- Carries the pivot of the left wheel's swinging arm in a robot cleaner, and closes the opening under its motor.
- Datum: body centre on the floor; x right, y forward, z up.
- Pivot shaft: 4 mm, along x at y 60, z 18. Its head bears at x −83; the arm's boss begins at x −115.75.
- Chassis: opening from x −79.5, y 32 to 67.5. Seat at z 12, underside at z 10. Countersunk 2.6 screws from below at (−73, 60), (−88, 26), (−104, 73.5).
- Motor on the arm: 24.4 mm across, x −86.5 to −117.3, axis at y 52.2, z 34; a board of up to 13 mm radius behind it reaches x −85.5. Both swing down 26° about the pivot.
- Keep clear: the tyre, behind y 35 from x −98 outward; the gear case, beyond x −116.
- Load: up to 25 N fore and aft on the outer bearing.
- 100,000 a year.

A bearing close to the arm and another far from it hold the wheel upright. So two lugs stand on a plate that also shuts the opening, in one injection moulding of PA6-GF30, which stays stiff and wears well against the shaft.

- The lugs are 3.4 mm thick, at x −83 to −86.4 and −112.2 to −115.6. That leaves 0.15 mm of end play to the arm. 25 N on 3.4 × 4 mm is 1.8 MPa.
- The holes are 4.2 mm, and side pins in the mould form them.
- The lugs' top corners are cut at 45°. Square ones would touch the motor: the corner lies 12.0 mm from its axis at rest and nearer when the arm drops, against a radius of 12.2.
- The plate is 2 mm thick, flush with the underside, and stepped forward to y 37 beside the tyre.
- Three ears take the countersunk screws, and a low rib joins the lugs.

CAD program (build123d, mm):

```python
"""Left wheel bracket."""

import functools
from build123d import *

DRAFT = 0.6
WALL = 2.0
SIDES = (1, -1)  # in front of the pivot, behind it
CLEAR_26 = 2.9
UNDER_Z, FLOOR_Z = 10.0, 12.0
CASE_X = 117.3
PIVOT_Y = 60.0
PIVOT_Z = 18.0
PIVOT_D = 4.0
LUG_X, LUG_T = (83.0, 112.2), 3.4
TYRE_ROOM = (96.5, 118.5, -38, 38)
MOTOR_ROOM = (79.5, 118, 32, 67.5)
BRACKET_SCREWS = [((73, 60), (82, 60)), ((88, 26), (88, 36)), ((104, 73.5), (104, 64))]  # screw, root of its ear


def rect(x0, x1, y0, y1, r=0.0):
    return outline([(x0, y0), (x1, y0), (x1, y1), (x0, y1)], r)


def outline(points, r=0.0):
    with BuildSketch() as s:
        with BuildLine():
            Polyline(*points, close=True)
        make_face()
        if r:
            fillet(s.vertices(), r)
    return s.sketch


def several(sketches):
    """Regions that are extruded in one feature, each with its own draft."""
    return Sketch([face for sketch in sketches for face in sketch.faces()])


def discs(points, d):
    with BuildSketch() as s:
        Circle(d / 2)
    return several(Pos(*point) * s.sketch for point in points)


def bar(a, b, width):
    with BuildSketch() as s:
        SlotCenterPoint(((a[0] + b[0]) / 2, (a[1] + b[1]) / 2), b, width)
    return s.sketch


def grown(box, by):
    return box[0] - by, box[1] + by, box[2] - by, box[3] + by


def prism(sketch, start, end, draft=DRAFT, axis="Z"):
    """The sketch extruded along an axis; it narrows from start to end. Sketches for X are (y, z), for Y (x, z)."""
    plane, way = {"X": (Plane.YZ, 1), "Y": (Plane.XZ, -1), "Z": (Plane.XY, 1)}[axis]
    solids = []
    for face in sketch.faces():
        solid = Solid.extrude(face, (0, 0, abs(end - start)))
        if draft:
            solid = solid.draft([f for f in solid.faces() if abs(f.normal_at().Z) < 0.5], Plane.XY, draft)
        if way * (end - start) < 0:
            solid = solid.mirror(Plane.XY)
        solids.append(plane.offset(way * start).location * solid)
    return solids


def pad(sketch, start, end, draft=DRAFT, axis="Z"):
    add(prism(sketch, start, end, draft, axis))


def pocket(sketch, mouth, floor, draft=DRAFT, axis="Z"):
    add(prism(sketch, mouth, floor, draft, axis), mode=Mode.SUBTRACT)


def holes(points, d, mouth, floor, axis="Z"):
    pocket(discs(points, d), mouth, floor, 0, axis)


def countersinks(points, z):
    holes(points, CLEAR_26, z, z + WALL)
    pocket(discs(points, 5.5), z, z + 1.5, 45)


def rounded_section(points, radii):
    """A closed section whose corners, by their number, are rounded."""
    with BuildSketch() as s:
        add(outline(points))
        for k, r in radii.items():
            fillet(s.vertices().sort_by_distance((*points[k], 0))[0], r)
    return s.sketch


def ears(screws, width):
    return several(bar(screw, root, width) for screw, root in screws)


@functools.cache
def make_right_wheel_bracket():
    x0, _, y0, y1 = grown(MOTOR_ROOM, -0.25)
    with BuildPart() as p:
        pad(several(rect(x, x + LUG_T, PIVOT_Y - 4.8, PIVOT_Y + 4.8) for x in LUG_X), FLOOR_Z, PIVOT_Z + 4.4)
        pocket(several(outline([(PIVOT_Y + s * 1.8, PIVOT_Z + 4.6), (PIVOT_Y + s * 5.4, PIVOT_Z + 4.6), (PIVOT_Y + s * 5.4, PIVOT_Z + 1)]) for s in SIDES), x0, CASE_X, 0, "X")
        pad(several([rounded_section([(x0, y0), (TYRE_ROOM[0] - 0.5, y0), (TYRE_ROOM[0] - 0.5, TYRE_ROOM[3] - 1), (LUG_X[1] + LUG_T, TYRE_ROOM[3] - 1), (LUG_X[1] + LUG_T, y1), (x0, y1)], {0: 1.8, 5: 1.8}),
                     ears(BRACKET_SCREWS, 7.9)]), UNDER_Z, FLOOR_Z, 0)
        pad(rect(LUG_X[0] + 1, LUG_X[1] + 1, PIVOT_Y - 0.7, PIVOT_Y + 0.7), FLOOR_Z, PIVOT_Z - 3.2)
        holes([(PIVOT_Y, PIVOT_Z)], PIVOT_D + 0.2, x0, CASE_X, "X")
        countersinks([screw for screw, _ in BRACKET_SCREWS], UNDER_Z)
    return p.part


with BuildPart() as p:
    add(make_right_wheel_bracket())
    mirror(about=Plane.YZ, mode=Mode.REPLACE)

result = p.part
```
